- Closes the tail of a boom's outer tube, and anchors the cylinder and the chain that extend the boom.
- Datum: the tube's axis.
- Tube: 160 mm wide and 220 mm high outside, 5 mm wall, 10 mm corner radius.
- Cylinder: its end block, 33 x 44 mm, bears on the inner face at the axis. It has M12 threads 11 mm above and 11 mm below.
- Chain anchor: an M12 shank 44 mm above the axis, with a nut on each side.
- Cylinder force: up to 31 kN of push toward the plate and 30 kN of pull away from it, at every stroke.
- The boom swings over the machine's rear, so keep what stands out behind the tube short.
- 120 a year, for outdoor use.

This plate works in bending. The cylinder pushes in the middle, and the tube's side walls hold it 150 mm apart. I treat it as a simple strip: 31 kN x 150 mm / 4 = 1.16 kN m.

The weakest line is the vertical one through all three holes, where 179.5 of the 220 mm are left. At 25 mm thick the stress there is 62 MPa. S355 yields at 355, and the weld round the edge stiffens the plate further. At 10 mm the same line would see 389 MPa and yield.

Yield isn't the whole test, because the force turns round at every stroke. A steel plate with holes bears a swing of about 90 MPa for 2 million strokes, and its life falls with the cube of the swing. At 15 mm thick, push and pull together would swing that line through 173 + 167 = 340 MPa, and the plate would be good for only some 37,000 strokes. At 25 mm the swing is 62 + 60 = 122 MPa, and the life about 800,000 strokes.

The thicker plate needs longer bolts. I ask the cylinder's designer for M12 x 45 in place of M12 x 35, which keeps 20 mm in the cylinder's threads. The chain anchor's shank ends 40 mm behind the tube, and still reaches through its outer nut. With the boom raised to 65°, the plate's lower edge passes 11 mm above the engine lid, where a 15 mm plate would leave 20 mm.

The outline repeats the tube's outside with its 10 mm corners, so one weld runs round the joint. Two square, flush edges would leave that weld no corner to lie in, so the plate's inner edge has a 4 mm bevel at 45° all round. The other 1 mm of the tube's wall seats the plate. The three holes are 13.5 mm clearance for M12. The two at the middle let bolts enter from behind, where a wrench reaches them. The plate is laser-cut and then bevelled, with no ribs behind it. Its holes are drilled, because a laser leaves such narrow holes rough in 25 mm plate, and cracks start there.

CAD program (FreeCAD, mm):

```python
"""Boom end."""

import FreeCAD as App
import Part
from FreeCAD import Vector

CLEAR = {3: 3.4, 4: 4.5, 5: 5.5, 6: 6.6, 8: 9, 10: 11, 12: 13.5, 16: 17.5}  # clearance holes, ISO 273
OUTER = (160, 220, 5)
SHEAVE_R = 44
ROD_BOLTS = [(0, -11), (0, 11)]
BOOM_END_T = 25  # for fatigue: the cylinder's force turns round at every stroke
WELD_BEVEL = 4  # the rest of the tube's wall seats the plate


def holes(shape, d, centres):
    tools = [
        Part.makeCylinder(d / 2, BOOM_END_T + 2, Vector(x, -1, z), Vector(0, 1, 0))
        for x, z in centres
    ]
    return shape.cut(tools)


part = Part.makeBox(OUTER[0], BOOM_END_T, OUTER[1], Vector(-OUTER[0] / 2, 0, -OUTER[1] / 2))
corners = [e for e in part.Edges if e.BoundBox.YLength > BOOM_END_T / 2]
part = part.makeFillet(2 * OUTER[2], corners)
bevel = [e for e in part.Edges if abs(e.CenterOfMass.y) < 0.01]
part = part.makeChamfer(WELD_BEVEL, bevel)  # the inner edge, all round
part = holes(part, CLEAR[12], [*ROD_BOLTS, (0, SHEAVE_R)])

result = part
Part.show(result)
```
